A lift-out cargo box in a delivery robot rests on a support above the circuit boards. Design that support. Its datum is the cargo box's centre.

- Four pillars with M5 threads in their tops, at x −132 and 138, y ±125.
- On top lies a 15 mm foam sheet, bonded on, with 14 mm holes over the pillars, and on that the box, whose flat floor is about 353 × 318 mm, with rounded edges out to 395 × 360 mm.
- Payload 15 kg, so 150 N spread over the floor at rest, and several times that for a moment when the robot drops off a kerb.
- It must come off from above to reach the boards, and be light, since the whole robot is lifted by hand.
- Dry to damp interior.
- 40 a year.

The foam spreads the load, so a flat plate is enough. I choose 2 mm 5052-H32, 420 × 380 mm with 25 mm corners, which carries the whole floor of the box. Four 5.5 mm holes take screws from above.

To save mass, fourteen holes are cut out: ten of 50 mm in two rows along the middle and four of 70 mm nearer the sides. They remove about 190 g of some 850 g, and the foam bridges them.

The weakest line runs lengthwise through five holes, 45 mm from the middle, where 170 mm of metal remain. With 150 N spread over the flat 318 mm and held at y ±125, the moment there is 75 × 80 − 0.472 × 114² / 2 = 2,930 N mm, so the stress is 2,930 / (170 × 2² / 6) = 26 MPa. Three times that, in a kerb drop, is 78 MPa, about half the 160 MPa minimum yield of 5052-H32. Holes of 70 mm in these rows would save another 100 g, but leave only 70 mm of metal: 63 MPa at rest and 189 MPa in the drop, above the yield, so the shelf might stay bent. The blank needs only the laser, with no bend.

The model, in build123d:

```python
"""Shelf."""

from build123d import *

SIDES = (-1, 1)
CLEAR = {3: 3.4, 4: 4.5, 5: 5.5, 6: 6.6, 8: 9, 10: 11, 16: 17.5}
PILLARS = [(x, side * 125) for x in (-200, 70) for side in SIDES]
SHELF_L = 420
SHELF_W = 380
SHELF_T = 2
BAY_X = -68


def panel(length, width, radius=0, at=((0, 0),), plane=Plane.XY):
    """Rectangles about the given middles."""
    with BuildSketch(plane) as sketch:
        with Locations(*at):
            RectangleRounded(length, width, radius) if radius else Rectangle(length, width)
    return sketch.sketch


def discs(d, at=((0, 0),), plane=Plane.XY):
    with BuildSketch(plane) as sketch:
        with Locations(*at):
            Circle(d / 2)
    return sketch.sketch


def cut_through(sketch, reach=700):
    extrude(sketch, reach, both=True, mode=Mode.SUBTRACT)


def holes(d, at, plane=Plane.XY, depth=None):
    """Holes into the part being built, from the plane against its normal; right through if no depth is given."""
    if depth:
        extrude(discs(d, at, plane), depth, dir=-plane.z_dir, mode=Mode.SUBTRACT)
    else:
        cut_through(discs(d, at, plane))


with BuildPart() as shelf:
    extrude(panel(SHELF_L, SHELF_W, 25), SHELF_T)
    holes(CLEAR[5], [(x - BAY_X, y) for x, y in PILLARS])
    holes(50, [(x, y) for x in (-170, -85, 0, 85, 170) for y in (-45, 45)])  # smaller, for the metal left along each row
    holes(70, [(x, y) for x in (-50, 50) for y in (-140, 140)])

result = shelf.part
```
